At one end of each AA cell in a toy's battery holder, this part takes the current out to a soldered wire. It serves a plus end, with a nub 5.1 mm across and 1.2 long, and equally a minus end, where a coil spring of 4.6 mm inside diameter is soldered on; the push is up to 7 N, and the current 1 A, or 5 A for the moment before a fuse parts. It drops into a slot 10.2 x 0.6 mm between guides 13 mm high, whose lips leave 8.2 mm open and end 1.6 mm in front of the slot's back. The cell's axis is 7.6 mm above the floor, which is 1.5 mm thick with a 3 x 1.2 mm opening under the slot and, on the cell's side of it, a rib 1 mm deep and 1.2 wide underneath. The yearly need is 100,000.

Brass strip conducts, solders and folds well, and 100,000 a year suits a stamping tool. Nickel plating keeps the contact face clean.

The plate is 10 x 12 mm and 0.4 mm thick, so it slides into the slot and ends 1 mm below the guides' tops. The guides hold its edges over a span of 8.2 mm. A 7 N push gives 7 x 8.2 / 4 = 14 N·mm on a section 12 x 0.4 mm, about 45 MPa, so it stays flat.

A pip 0.8 mm high is pressed out on the cell's axis. Without it, the 1.2 mm nub would only just reach the plate as the cell's shoulder met the guide lips. Its 4.4 mm base also centres the spring, so one part serves both ends.

A tail 2.4 mm wide passes through the floor and is folded over the rib, which locks the plate down. Its end then stands 1 mm clear of the plastic, with a 1.1 mm hole for soldering the wire.

CAD program (CadQuery, mm):

```python
"""Cell contact, its tail folded as fitted. Origin on the plate's back, in the middle of the edge that stands on the floor; y is up, z points to the cell."""

import cadquery as cq

WALL = 1.5  # the holder's floor
CELL_Z = 7.6
CONTACT_W, CONTACT_H, CONTACT_T = 10, 12, 0.4
PIP_D, PIP_H = 2.8, 0.8
TAIL_W, TAIL_R, TAIL_HOLE, SOLDER_HOLE = 2.4, 0.4, 4.5, 1.1  # a tail's width, its fold, and from there to its hole
ANVIL_H = 1


def tail():
    """A contact's tail: through the holder's floor and folded over a rib under it."""
    stem, inner = WALL + ANVIL_H - TAIL_R, CONTACT_T + TAIL_R
    strip = (
        cq.Workplane("YZ")
        .lineTo(-stem, 0)
        .tangentArcPoint((-stem - inner, inner), relative=False)
        .lineTo(-stem - inner, inner + TAIL_HOLE)
        .lineTo(-stem - TAIL_R, inner + TAIL_HOLE)
        .lineTo(-stem - TAIL_R, inner)
        .tangentArcPoint((-stem, CONTACT_T), relative=False)
        .lineTo(0, CONTACT_T)
        .close()
        .extrude(TAIL_W / 2, both=True)
    )
    end = cq.Workplane("XZ", origin=(0, -stem - inner, inner + TAIL_HOLE))
    return (
        strip
        .union(end.circle(TAIL_W / 2).extrude(-CONTACT_T))
        .cut(end.circle(SOLDER_HOLE / 2).extrude(-CONTACT_T))
    )


plate = (
    cq.Workplane("XY")
    .box(CONTACT_W, CONTACT_H, CONTACT_T, centered=(True, False, False))
    .edges("|Z and >Y").fillet(1.5)
    .edges("|Z and <Y").fillet(0.4)
)
pip = cq.Workplane(obj=cq.Solid.makeCone(PIP_D / 2 + PIP_H, PIP_D / 2, PIP_H)).translate((0, CELL_Z, 0))

result = (
    plate
    .union(tail())
    .union(pip.translate((0, 0, CONTACT_T)))
    .cut(pip)
)
```
